Turning a crank's motion into a 30 mm stroke, the ram of a benchtop crimping press bears up to 20 kN, 1,000 times an hour, indoors; x, y (rearward) and z start at its foot's middle. A bronze crank block, 54 wide, 45.95 mm high and from y -5.5 to 19.5, slides 15 mm each way about z 77, greased from below at x 22, y 7, while steel ways guide the ram at x ±51 and y 2 (lips to x ±43), and iron at y 20. Into the foot screws a head, M16 x 1.5 to z 44, with a 19.96 mm shank to z 20 and a clamp, 44 wide, 19 high, before y 0 (M6 at x ±15, z 10); at top dead centre a guard, 1.2 thick, hangs at y -15.5 to z 85, under a floor at z 114; 600 a year.

The force comes in through a sliding block and leaves through a thread, and both must fit under the floor at z 114. I make the ram 111 mm high and mill it from continuous-cast ductile iron, whose graphite helps it slide on the steel ways. Back and wings are ground, and have 0.04 mm of play on each face.

The cross slot is 46 mm high and open at the back and both ends. The block reaches 27 + 15 = 42 mm from the middle, so it always lies fully on the slot's floor, at 20,000/(54 x 25) = 15 N/mm². The threaded hole is 47 mm deep, 3 more than the head's stem can reach. That leaves 7 mm of iron under the slot.

A slit in the top, 4 mm wide and 28 deep, ends 2 mm below the hanging guard. A 5.5 mm hole brings grease up from the foot to the block.

CAD program (build123d, mm):

```python
"""Ram."""

from build123d import *

RUN = 0.04  # play of a ground sliding face
HEAD_FRONT, HEAD_Z = -20, (256, 372)
HEAD_MID = sum(HEAD_Z) / 2
SHAFT_RISE = 6
SHAFT_Z = HEAD_MID + SHAFT_RISE
STROKE = 30
THROW = STROKE / 2
WAY_Y = 20
BLOCK_H = 46
BLOCK_Y = (-5.5, 19.5)
SLOT_FLOOR = BLOCK_Y[0] - 0.5
BLOCK_MID = sum(BLOCK_Y) / 2
GIB_LIP = 43
NIPPLE_D = 6
NIPPLE_L = 5.5
NIPPLE_SPOT = 9
NIPPLE_SINK = 2
GREASE_WAY = 4
RAM_NIPPLE = (22, BLOCK_MID)
RAM_GREASE_WAY = 5.5
RAM_Z, RAM_H, RAM_HALF = 258, 111, GIB_LIP - 0.2
WING_X, WING_Y = 51, 2
SLOT_Z = SHAFT_Z + THROW - RAM_Z
RAM_THREAD = 16
RAM_THREAD_DEEP = 47
SHANK_D = 20
SHANK_DEEP = 20
NOTCH_PLAY = 0.4
CLAMP_W = 44
CLAMP_H = 19
CLAMP_ROUND = 5
CLAMP_SCREWS = [(-15, 10), (15, 10)]
CLAMP_TAPPED = 15
SLIT_Y = (-17.5, -13.5)
SLIT_DEEP = 28
X, Y, Z = (1, 0, 0), (0, 1, 0), (0, 0, 1)
CUT = Mode.SUBTRACT


def both(half, middle=0):
    return middle - half, middle + half


def mirrored(half):
    """A whole outline from its right half."""
    return [*half, *[(-p[0], *p[1:]) for p in reversed(half) if p[0]]]


def pad(sketch, axis, span, mode=Mode.ADD):
    """Extrudes a sketch over a span of an axis."""
    plane = {X: Plane.YZ.offset(min(span)), Y: Plane.XZ.offset(-min(span)), Z: Plane.XY.offset(min(span))}[axis]
    extrude(plane * sketch, abs(span[1] - span[0]), dir=axis, mode=mode)


def outline(corners):
    """A polygon; a corner's third number is its radius."""
    with BuildSketch() as sketch:
        with BuildLine():
            Polyline([c[:2] for c in corners], close=True)
        make_face()
        for u, v, radius in (c for c in corners if len(c) == 3):
            fillet(sketch.vertices().sort_by_distance((u, v, 0))[0], radius)
    return sketch.sketch


def circles(d, places=((0, 0),)):
    with BuildSketch() as sketch:
        with Locations(*places):
            Circle(d / 2)
    return sketch.sketch


def rectangles(size, places=((0, 0),), radius=0, grow=0):
    with BuildSketch() as sketch:
        with Locations(*places):
            Rectangle(size[0] + grow, size[1] + grow)
        if radius:
            fillet(sketch.vertices(), radius)
    return sketch.sketch


def block(xs, ys, zs, mode=Mode.ADD):
    with Locations((sum(xs) / 2, sum(ys) / 2, sum(zs) / 2)):
        Box(abs(xs[1] - xs[0]), abs(ys[1] - ys[0]), abs(zs[1] - zs[0]), mode=mode)


def drill(d, axis, span, places=((0, 0),)):
    pad(circles(d, places), axis, span, CUT)


def nipple_seat(axis, span, places, way=GREASE_WAY):
    """A grease way over a span, with a nipple sunk at its start."""
    inward = 1 if span[1] > span[0] else -1
    drill(way, axis, span, places)
    drill(NIPPLE_D, axis, (span[0], span[0] + inward * (NIPPLE_SINK + NIPPLE_L + 1)), places)
    drill(NIPPLE_SPOT, axis, (span[0], span[0] + inward * NIPPLE_SINK), places)


wing = WING_X - RUN
with BuildPart() as ram:
    pad(outline(mirrored([(RAM_HALF - 1, HEAD_FRONT), (RAM_HALF, HEAD_FRONT + 1), (RAM_HALF, WING_Y + RUN), (wing, WING_Y + RUN),
                          (wing, WAY_Y - RUN)])), Z, (0, RAM_H))
    block(both(WING_X), (SLOT_FLOOR, WAY_Y), both(BLOCK_H / 2, SLOT_Z), CUT)  # cross slot
    block(both(WING_X), SLIT_Y, (RAM_H - SLIT_DEEP, RAM_H), CUT)  # for the finger guard
    nipple_seat(Z, (0, SLOT_Z), [RAM_NIPPLE], RAM_GREASE_WAY)
    pad(rectangles((CLAMP_W, 2 * CLAMP_H), radius=CLAMP_ROUND, grow=NOTCH_PLAY), Y, (HEAD_FRONT, 0), CUT)
    drill(SHANK_D, Z, (0, SHANK_DEEP))
    drill(RAM_THREAD, Z, (0, RAM_THREAD_DEEP))
    drill(6, Y, (0, CLAMP_TAPPED), CLAMP_SCREWS)

result = ram.part
```
